- Job: the middle housing of a servo motor. It holds the stator, joins two end brackets and sheds the heat of winding and core, of which the copper makes 42 W.
- Datum: front end face and axis. Angles run anticlockwise from horizontal, seen from the rear.
- Stator core: steel, 83.1 mm across, from 16.5 to 70.4 mm. It passes on 7.2 N m, up to 125 °C and beyond. A 3 mm radial pin may key it at 43.5 mm, at 0°.
- Front bracket: spigot 82.98 mm, 4.5 mm long; four M4 on a 95 mm circle, first at 60°.
- Rear bracket: joint face at 72.5 mm; spigot 86.84 mm, 3 mm long; four M4 on 95 mm, first at 30°.
- An O-ring of 1.5 mm cord seals each end.
- Four M6 mounting screws with 10 mm heads pass outside, on a 100 mm circle at 45°.
- Room: 100 mm square, but behind 58 mm a terminal box overhangs the top, 46 mm above the axis.
- Wash-down with coolant. 20,000 a year.

The section is the same from end to end and must carry heat, so it is a 6063-T6 extrusion, sawn and bored.

- **Bore:** 83 mm, which makes the stator a shrink fit of 0.10 to 0.12 mm. Aluminium outgrows steel by about 0.096 mm at 125 °C, so a reamed hole takes the pin for hotter running.
- **Stop:** a shoulder 0.5 mm high sets the stator's depth.
- **Ends:** the counterbores are 86.8 mm. The front one holds only the O-ring; the rear one is deeper and also takes the spigot. The stator's shrink fit widens the rear one by about 0.06 mm, to 86.86 mm, so the 86.84 mm spigot enters with 0.02 mm of play once the stator is in.
- **Outside:** flats 56 mm wide carry the M4 threads. Between them the corners are hollowed to 44.4 mm from the axis, which leaves 5.6 mm to each M6 axis for a head of 5 mm radius.
- **Grooves:** they thin the flats and add cooling surface, with 3.4 mm of wall left over the bore.

The price of the hollow corners is a wall of 1.0 mm beside the counterbores.

The model, in CadQuery:

```python
"""Frame."""

from math import radians, tan
import cadquery as cq

FLANGE = 90
HALF = FLANGE / 2
LEAD_IN = 0.4
PITCH = {2.5: 0.45, 3: 0.5, 4: 0.7, 5: 0.8}
GLAND_W = 1.9
GLAND_H = 1.2
FRAME_X = 9.5
TIE_PCD, FRONT_TIE_ANGLE, REAR_TIE_ANGLE = 95, 60, 30  # M4 screws of both brackets
REAR_X = 82
FRAME_L = REAR_X - FRAME_X
FRAME_BORE = 83
STOP_H, STOP_LAND, STOP_RAMP, STOP_ROOT = 0.5, 2, 7, 0.2  # the shoulder that the stator stops on
REAR_SPIGOT_H = 3
FLAT_W, CORNER_FLAT = 56, 44.4  # the hollow corners leave 5.6 round each mounting bolt, for ISO 4762 M6 on an ISO 7092 washer
TOP_GROOVE_W, TOP_GROOVE_PITCH, TOP_GROOVES = 2.7, 4, 4
SIDE_GROOVE_W, GROOVE_EDGE = 5, 20
TIE_DEPTH = 15
STACK_X = 26
STATOR_PIN = (3, 4)
STATOR_PIN_X = 53
DOWEL_FIT = 0.02


def section(points):
    """Half section of a round piece, from (radius, z) corners."""
    return cq.Workplane("XZ").polyline(points).close()


def tapped_hole(d, depth):
    """A blind thread below z = 0, with the point of its drill."""
    core = (d - PITCH[d]) / 2
    return section([(0, 0), (d / 2, 0), (d / 2, 1.5 * PITCH[d] - depth), (core, 1.5 * PITCH[d] - depth), (core, -depth), (0, -depth - core * tan(radians(20)))]).revolve(360, (0, 0, 0), (0, 1, 0))


def barrel_outline():
    """The barrel with its four flats; the hollow corners clear the mounting bolts."""
    return (
        cq.Sketch()
        .rect(2 * CORNER_FLAT, 2 * CORNER_FLAT, angle=45)
        .rect(FLANGE, FLANGE, mode="i")
        .rect(FLANGE, FLAT_W)
        .rect(FLAT_W, FLANGE)
        .clean()
        .vertices()
        .filter(lambda v: max(abs(v.X), abs(v.Y)) < HALF - 5)
        .fillet(3)
        .reset()
        .vertices()
        .filter(lambda v: max(abs(v.X), abs(v.Y)) > HALF - 5)
        .fillet(1)
        .reset()
    )


def frame_profile():
    """The extruded section."""
    top = [(side * (GROOVE_EDGE - TOP_GROOVE_W / 2 - k * TOP_GROOVE_PITCH), 0) for side in (1, -1) for k in range(TOP_GROOVES)]
    sides = [(0, side * (GROOVE_EDGE - SIDE_GROOVE_W / 2)) for side in (1, -1)]
    grooves = (
        cq.Sketch()
        .push(top)
        .rect(TOP_GROOVE_W, FLANGE + 2)
        .reset()
        .push(sides)
        .rect(FLANGE + 2, SIDE_GROOVE_W)
        .reset()
        .circle(HALF - 0.1, mode="s")
    )
    return (
        barrel_outline()
        .face(grooves, mode="s")
        .reset()
        .vertices()
        .filter(lambda v: 7 < min(abs(v.X), abs(v.Y)) < GROOVE_EDGE + 1)
        .fillet(0.35)
        .reset()
    )


def frame_mouth(end, inward, depth):
    """Corners of the counterbore in one end of the frame; an O-ring lies on its floor."""
    r, floor = FRAME_BORE / 2, end + inward * depth
    return [(r + GLAND_W, end), (r + GLAND_W, floor), (r + 0.2, floor), (r, floor + inward * LEAD_IN)]


def stator_stop():
    """Corners of the shoulder in the frame, from the rear. The stator's edge meets its root radius."""
    r, z = FRAME_BORE / 2, STACK_X - FRAME_X - STOP_ROOT
    return [(r, z), (r - STOP_H, z), (r - STOP_H, z - STOP_LAND), (r, z - STOP_LAND - STOP_RAMP)]


FRONT_MOUTH, REAR_MOUTH = frame_mouth(0, 1, GLAND_H), frame_mouth(FRAME_L, -1, REAR_SPIGOT_H + GLAND_H)

bore = section([(0, 0), *FRONT_MOUTH, *stator_stop()[::-1], *REAR_MOUTH[::-1], (0, FRAME_L)]).revolve(360, (0, 0, 0), (0, 1, 0))

rear_tie = tapped_hole(4, TIE_DEPTH)
front_tie = rear_tie.rotate((0, 0, 0), (1, 0, 0), 180)
front_ties = (
    cq.Workplane("XY")
    .polarArray(TIE_PCD / 2, FRONT_TIE_ANGLE, 360, 4)
    .eachpoint(lambda loc: front_tie.val().moved(loc))
)
rear_ties = (
    cq.Workplane("XY", origin=(0, 0, FRAME_L))
    .polarArray(TIE_PCD / 2, REAR_TIE_ANGLE, 360, 4)
    .eachpoint(lambda loc: rear_tie.val().moved(loc), True)
)

pin_hole = (
    cq.Workplane("YZ", origin=(0, 0, STATOR_PIN_X - FRAME_X))
    .circle((STATOR_PIN[0] - DOWEL_FIT) / 2)
    .extrude(HALF)
)

result = (
    cq.Workplane("XY")
    .placeSketch(frame_profile())
    .extrude(FRAME_L)
    .cut(bore)
    .cut(front_ties)
    .cut(rear_ties)
    .cut(pin_hole)
)
```
